The base carries a robot arm with 150 kg payload and bolts it to a bed plate 1,400 mm square. Datum: turning axis at floor level, z up, mm.

- Anchors: eight M24 at (±515, ±120), (±250, −575), (±120, 515).
- Turning reducer, face at z 215: pilot 400 × 5, sixteen M16 on 300 from below, 10 pin at (180, 0), 122 bore for a cable tube, and round it a recess 136 × 2.4 for a face O-ring 130 × 3.
- Loose stop ring, bore 416.6, resting at z 209.
- Two M12 crush buffers at (−188, ±218, 219), facing (−0.54, ∓0.84), 90 kN each.
- Drum posts: four M10 on 840 at 45°, z 60.
- Supply fittings at z 130: M8 at (±150, −516), (−125, −585), (75, −585); M6 at (−80, −516); gauge post M16 at (−155, −580).
- A dog sweeps radius 320 to 380 above z 205.

Cables enter from −y and rise through the centre. Hard braking gives 20 kN·m of overturning. 150 a year.

The overturning moment has to get from a 400 mm pilot to anchors more than half a metre out: 20 kN·m over 1.03 m is 19 kN on a pair. A solid foot would be needlessly heavy. I use a hollow pedestal about 440 across with 16 mm walls, and give each anchor its own rib above the foot and spoke below it. Between them the foot is 12 mm thick and has windows.

This shape, with 150 a year, suits a sand casting in ductile iron. Two cores form the pedestal, with its cable opening toward −y, and the hollow sill for the supply fittings. Ribs thin from 15 to 8 mm upward.

Only the anchors' feet and a central ring touch the bed, so little is milled there. The pedestal's roof is 35 mm thick under the M16 heads. Webs tie both buffer abutments to foot and pedestal, and the abutments stop at radius 317, clear of the dog. Two M12 threads between the side anchors take levelling screws.

CAD program (FreeCAD, mm):

```python
"""Base."""

import math

import FreeCAD as App
import Part
from FreeCAD import Vector


def ring(circle, count):
    """Evenly spaced points on a pitch circle, astride the x axis."""
    return [polar(circle / 2, 360 * (k + 0.5) / count) for k in range(count)]


def polar(r, angle, x=0, y=0):
    return x + r * math.cos(math.radians(angle)), y + r * math.sin(math.radians(angle))


def grid(w, h, x=0, y=0):
    return list(dict.fromkeys((x + i * w / 2, y + j * h / 2) for i, j in ((-1, -1), (1, -1), (1, 1), (-1, 1))))


# Bolts are (d, points, grip, length)
MASTERING = {"A1": 105}  # where each gauge cartridge stands over its notch
STOCK, DRAFT, END_DRAFT, LEAD_IN, PILOT = 3, 2, 1.2, 0.5, 5
SEAT_PLAY = 0.12
PITCH = {3: 0.5, 4: 0.7, 5: 0.8, 6: 1, 8: 1.25, 10: 1.5, 12: 1.75, 16: 2, 20: 2.5, 24: 3}
CLEARANCE = {3: 3.4, 4: 4.5, 5: 5.5, 6: 6.6, 8: 9, 10: 11, 12: 13.5, 16: 17.5, 20: 22, 24: 25}
EARTH_BOLT = (6, [(0, 0)], 1.5, 16)
BASE_EARTH = -80
DOWEL_D = 10
DOWEL_LENGTH = 20
TOOLING_HOLE = 8.5  # holds a casting on the machine table
LONG_BUFFER = 115
BUFFER_LEAN = 15
BUFFER_RISE = 30
BUFFER_STUD = (12, 14)
ABUTMENT_L = 40
ABUTMENT_W = 56
ABUTMENT_H = 58
DOG_R = 350
DOG_D = 60
DOG_GAP = 3
RING_TRAVEL = 18
RING_BORE = 416
RING_THICK = 20
RING_Z = 209
LOBE_R = 286
LOBE_D = 80
A1_STOPS = (-1, 1)  # the way each stop faces round the axis
R1_OUT, R1_DOWEL = 400, 180
R1_OUTPUT_GRIP = 35
R1_OUTPUT = (16, ring(300, 16), R1_OUTPUT_GRIP, 65)
FOOT_R, FOOT_UNDER, FOOT_TOP, PAD_TOP = 580, 28, 40, 45
SIDE_ANCHORS, EAR_ANCHORS, REAR_ANCHORS = grid(1030, 240), grid(500, 0, 0, -575), grid(240, 0, 0, 515)
ANCHOR_POINTS = SIDE_ANCHORS + EAR_ANCHORS + REAR_ANCHORS
ANCHORS = (24, ANCHOR_POINTS, PAD_TOP, PAD_TOP)
PAD_R, EAR_R = 34, 85
ANCHOR_FOOT_D, SPOKE_W, SPOKE_UNDER = 84, (16, 52), 3  # the spoke's width at the sole and at the anchor
ANCHOR_RIB = [(35, 460, 15), (70, 457, 13), (180, 225, 8)]  # height, reach and thickness
FOOT_WINDOWS = [(180, 4), (45, 42), (0, 4), (-40, 32), (-90, 24)]  # heading and spread
FOOT_WINDOW_FROM, FOOT_WINDOW_TO, FOOT_WINDOW_R = 290, 375, 35
JACK_BOLTS = (12, grid(1044, 0, 0, -45), 0, 16)  # close the threads for the levelling screws
PEDESTAL_D, PEDESTAL_Z, PEDESTAL_WALL, SOLE_D, TUBE_SEAT, FACE_SEAL = 430, 215, 14, 464, 122, (136, 2.4)
SILL_Y, SILL_DEPTH, SILL_WIDTH, SILL_Z = -545, 124, 400, 130
POST_FOOT = 60
POST_POINTS = ring(840, 4)
FRAME_Y = -562
FRAME_SHEET = 4
FRAME_BOLTS, FRAME_FIXING = (8, grid(300, 0), FRAME_SHEET, 20), 46
MEDIA_SHEET = 5
MEDIA_BOLTS = (8, grid(200, 0, -25, -585), MEDIA_SHEET, 20)
A1_GAUGE_R, A1_GAUGE_ANGLE = 600, 150
NOTCH_POST_STUD = 16
NOTCH_POST_ANGLE = A1_GAUGE_ANGLE + MASTERING["A1"]
WAYS = {"+Z": 0, "-Y": 90, "-Z": 180}  # turn about the x axis


def face_at(way, x=0, y=0, z=0):
    """A work plane through a point, looking that way."""
    return App.Placement(Vector(x, y, z), App.Rotation(Vector(1, 0, 0), WAYS[way]))


def shift(x=0, y=0, z=0):
    return App.Placement(Vector(x, y, z), App.Rotation())


def disc(d, x=0, y=0):
    return [(x, y, d / 2)]


def hull(circles, grow=0, z=0):
    """The wire of a band laid anticlockwise round circles (x, y, r)."""
    circles = [(x, y, r + grow) for x, y, r in circles]
    if len(circles) == 1:
        x, y, r = circles[0]
        return Part.Wire([Part.makeCircle(r, Vector(x, y, z))])
    pairs = list(zip(circles, circles[1:] + circles[:1]))
    normals = []
    for a, b in pairs:
        dx, dy = b[0] - a[0], b[1] - a[1]
        normals.append(math.degrees(math.atan2(dy, dx) - math.acos((a[2] - b[2]) / math.hypot(dx, dy))))
    edges = []
    for (a, b), before, after in zip(pairs, normals[-1:] + normals, normals):
        arc = [Vector(*polar(a[2], t, *a[:2]), z) for t in (before, before + (after - before) % 360 / 2, after)]
        edges.append(Part.Arc(*arc).toShape())
        edges.append(Part.LineSegment(arc[2], Vector(*polar(b[2], after, *b[:2]), z)).toShape())
    return Part.Wire(edges)


def rounds(points, r):
    return [(x, y, r) for x, y in points]


def rounded(w, h, r, x=0, y=0):
    """The corner circles of a rounded rectangle."""
    return rounds(grid(w - 2 * r, h - 2 * r, x, y), r)


def pad(circles, plane, height, taper=0):
    """Raises the hull of the circles from the plane, narrowing by the taper."""
    inset = height * math.tan(math.radians(taper))
    if not taper:
        solid = Part.Face(hull(circles)).extrude(Vector(0, 0, height))
    elif len(circles) == 1:
        x, y, r = circles[0]
        solid = Part.makeCone(r, r - inset, height, Vector(x, y, 0))
    else:
        solid = Part.makeLoft([hull(circles), hull(circles, -inset, height)], True, True)
    return solid.transformed(plane.toMatrix())


def spin(profile, plane=App.Placement()):
    """Revolves (radius, height) points about the plane's normal."""
    points = [Vector(r, 0, z) for r, z in profile]
    face = Part.Face(Part.makePolygon(points + points[:1]))
    return face.revolve(Vector(0, 0, 0), Vector(0, 0, 1), 360).transformed(plane.toMatrix())


def facing(plane, circles, stock=STOCK):
    return pad(circles, plane, stock + 6)


def seat(plane, d, depth):
    return spin([(0, -depth), (d / 2, -depth), (d / 2, -LEAD_IN), (d / 2 + 2 * LEAD_IN, LEAD_IN), (0, LEAD_IN)], plane)


def spigot(plane, d, depth):
    return spin([(d / 2 + 18, -depth), (d / 2, -depth), (d / 2, -LEAD_IN), (d / 2 - 2 * LEAD_IN, LEAD_IN), (d / 2 + 18, LEAD_IN)], plane)


def holes(plane, points, d, depth, tap=0, tap_depth=0):
    wall = [(d / 2, -tap_depth), (tap / 2, -tap_depth), (tap / 2, 1)] if tap else [(d / 2, 1)]
    profile = [(0, 1), (0, -depth), (d / 2, -depth), *wall]
    return [spin(profile, plane * shift(x, y)) for x, y in points]


def clear(plane, bolts):
    d, points, grip, length = bolts
    return holes(plane, points, CLEARANCE[d], grip + 1)


def tapped(plane, bolts, through=0):
    d, points, grip, length = bolts
    pitch = PITCH[d]
    thread = math.ceil((through or length - grip) + 2 * pitch)
    return holes(plane, points, round(d - pitch, 2), math.ceil(thread + 2 * pitch), d, thread)


def port(plane, d, depth, points=((0, 0),)):
    """Tapped holes for plugs, studs and fittings."""
    return tapped(plane, (d, points, 0, depth))


def dowelled(plane, points):
    return holes(plane, points, DOWEL_D, DOWEL_LENGTH / 2 + 1)


def stop_face(way):
    """Where a buffer bears on its abutment, looking at the striker."""
    angle = 180 + way * RING_TRAVEL
    heading = angle + way * (90 + BUFFER_LEAN)
    x, y = polar(LOBE_D / 2 + LONG_BUFFER, heading, *polar(LOBE_R, angle))
    up, normal = Vector(0, 0, 1), Vector(*polar(-1, heading), 0)
    return App.Placement(Vector(x, y, BUFFER_RISE), App.Rotation(up, normal.cross(up), normal, "ZXY"))


def behind(way, along, inward):
    """A point in plan, measured from an abutment's face."""
    point = stop_face(way).multVec(Vector(0, way * inward, -along))
    return point.x, point.y


def block_behind(way, circles):
    """Circles measured from an abutment's face, kept anticlockwise."""
    return [(*behind(way, x, y), r) for x, y, r in circles][::way]


def abutments(plane, stops):
    plan = rounded(ABUTMENT_L + STOCK, ABUTMENT_W, 6, (ABUTMENT_L - STOCK) / 2)
    return [pad(block_behind(way, plan), plane, ABUTMENT_H, END_DRAFT) for way in stops]


def abutment_faces(plane, stops):
    return [facing(plane, block_behind(way, rounds(grid(0, ABUTMENT_W, -10), 10)), ABUTMENT_H) for way in stops]


def buffer_holes(plane, stops):
    return [port(plane * stop_face(way), *BUFFER_STUD) for way in stops]


A1_STOP_PLANE = face_at("+Z", z=RING_Z + RING_THICK / 2 - BUFFER_RISE)


def foot_outline():
    return [*rounds(EAR_ANCHORS, EAR_R), (0, 0, FOOT_R)]


def anchor_pads(grow=0):
    a, b, c, d = SIDE_ANCHORS
    return [rounds(points, PAD_R + grow) for points in ([a, d], [b, c], REAR_ANCHORS, EAR_ANCHORS[:1], EAR_ANCHORS[1:])]


def base_skin():
    up, down = face_at("+Z", z=FOOT_UNDER), face_at("-Z", z=FOOT_UNDER)
    flipped = [(x, -y, r) for x, y, r in foot_outline()[::-1]]
    skin = pad(flipped, down, 20, DRAFT)
    skin = skin.cut(pad([(x, y, r - 13) for x, y, r in foot_outline()], face_at("+Z", z=FOOT_UNDER - 20), 20, 8))
    skin = skin.fuse(pad(foot_outline(), up, FOOT_TOP - FOOT_UNDER, 25))
    for heading, spread in FOOT_WINDOWS:
        corners = [polar(r, side * spread / 2 - heading) for r, side in ((FOOT_WINDOW_FROM, -1), (FOOT_WINDOW_TO, -1), (FOOT_WINDOW_TO, 1), (FOOT_WINDOW_FROM, 1))]
        skin = skin.cut(pad(rounds(corners, FOOT_WINDOW_R), face_at("-Z", z=FOOT_TOP), FOOT_TOP - FOOT_UNDER, 5))

    solids = [pad(circles, up, PAD_TOP + STOCK - FOOT_UNDER, DRAFT) for circles in anchor_pads()]
    for x, y in ANCHOR_POINTS:
        solids.append(pad(disc(ANCHOR_FOOT_D, x, -y), down, FOOT_UNDER + STOCK, 5))
    solids.append(pad(disc(SOLE_D), down, FOOT_UNDER + STOCK, 5))
    solids.append(pad(disc(PEDESTAL_D + 14), up, PEDESTAL_Z + PILOT + STOCK - FOOT_UNDER, DRAFT))
    sections = []
    for z, end, thick in ANCHOR_RIB:
        points = [Vector(x, y, z) for x, y in grid(end - 205, thick, (end + 205) / 2)]
        sections.append(Part.makePolygon(points + points[:1]))
    rib = Part.makeLoft(sections, True, True)
    for x, y in ANCHOR_POINTS:
        heading = math.degrees(math.atan2(y, x))
        spoke = [(*polar(SOLE_D / 2 - 10, -heading), SPOKE_W[0] / 2), (x, -y, SPOKE_W[1] / 2)]
        solids.append(pad(spoke, down, FOOT_UNDER - SPOKE_UNDER, 5))
        solids.append(rib.rotated(Vector(0, 0, 0), Vector(0, 0, 1), heading))
    for way in A1_STOPS:  # a web ties each abutment to foot and pedestal
        solids.append(pad(block_behind(way, rounded(56, 132, 10, 20, 32)), up, A1_STOP_PLANE.Base.z + STOCK - FOOT_UNDER, END_DRAFT))
    reach = pad(disc(2 * (DOG_R - DOG_GAP) - DOG_D), A1_STOP_PLANE, ABUTMENT_H, END_DRAFT)
    solids += [abutment.common(reach) for abutment in abutments(A1_STOP_PLANE, A1_STOPS)]
    for x, y in POST_POINTS:
        solids.append(pad(disc(34, x, y), up, POST_FOOT + STOCK - FOOT_UNDER, DRAFT))
    solids.append(pad(rounded(SILL_WIDTH, SILL_DEPTH, 16, 0, SILL_Y), up, SILL_Z + STOCK - FOOT_UNDER, DRAFT))
    for solid in solids:
        skin = skin.fuse(solid)
    return skin.removeSplitter()


def base_rooms():
    inner, roof = PEDESTAL_D / 2 - PEDESTAL_WALL, PEDESTAL_Z - R1_OUTPUT_GRIP - STOCK
    pedestal = spin([(0, -40), (inner + 2, -40), (inner + 5, FOOT_UNDER), (inner, roof - 12), (inner - 12, roof), (56, roof), (54, 260), (0, 260)])
    pedestal = pedestal.fuse(pad(rounded(150, 105, 30, 0, 105), face_at("-Y", y=-150), 110))
    sketch = rounded(SILL_WIDTH - 26, SILL_DEPTH - 26, 10)
    sill = pad(sketch, face_at("+Z", 0, SILL_Y, FOOT_UNDER), SILL_Z - FOOT_UNDER - 16, DRAFT)
    sill = sill.fuse(pad(sketch, face_at("-Z", 0, SILL_Y, FOOT_UNDER), 68, DRAFT))
    return pedestal, sill


def base_cuts():
    top, under = face_at("+Z", z=PEDESTAL_Z), face_at("-Z", z=PEDESTAL_Z - R1_OUTPUT_GRIP)
    sill = face_at("+Z", z=SILL_Z)
    return [
        # tooling
        holes(face_at("+Z", z=FOOT_TOP), [polar(435, a) for a in (25, 155, 205, 335)], TOOLING_HOLE, 14),
        # feet
        *[facing(face_at("-Z", x, y), [(0, 0, 46)]) for x, y in ANCHOR_POINTS],
        facing(face_at("-Z"), [(0, 0, SOLE_D / 2 + 2)]),
        facing(under, [(0, 0, 170)]),
        # top
        facing(top * shift(z=PILOT), [(0, 0, 222)], 4),
        seat(top * shift(z=PILOT), R1_OUT + SEAT_PLAY, PILOT),
        dowelled(top, [(R1_DOWEL, 0)]),
        seat(top, TUBE_SEAT, R1_OUTPUT_GRIP + 1),
        seat(top, *FACE_SEAL),
        clear(top, R1_OUTPUT),
        tapped(face_at("+Z", BASE_EARTH, FRAME_Y + FRAME_FIXING, SILL_Z), EARTH_BOLT, 16),
        facing(sill, rounds(grid(SILL_WIDTH - 30, SILL_DEPTH - 30, 0, SILL_Y), 20)),
        tapped(face_at("+Z", 0, FRAME_Y + FRAME_FIXING, SILL_Z), FRAME_BOLTS),
        tapped(sill, MEDIA_BOLTS, 16),
        *[facing(face_at("+Z", z=PAD_TOP), circles) for circles in anchor_pads(3)],
        *[facing(face_at("+Z", x, y, POST_FOOT), [(0, 0, 20)]) for x, y in POST_POINTS],
        spigot(top * shift(z=PILOT), RING_BORE, PEDESTAL_Z + PILOT - RING_Z),
        *abutment_faces(A1_STOP_PLANE, A1_STOPS),
        # jig
        clear(face_at("+Z", z=PAD_TOP), ANCHORS),
        tapped(face_at("+Z", z=PAD_TOP), JACK_BOLTS, 18),
        *buffer_holes(A1_STOP_PLANE, A1_STOPS),
        port(sill, NOTCH_POST_STUD, 18, [polar(A1_GAUGE_R, NOTCH_POST_ANGLE)]),
        port(face_at("+Z", z=POST_FOOT), 10, 14, POST_POINTS),
    ]


base = base_skin()
for room in base_rooms():
    base = base.cut(room)
for tool in base_cuts():
    base = base.cut(tool)

result = base.removeSplitter()
Part.show(result)
```
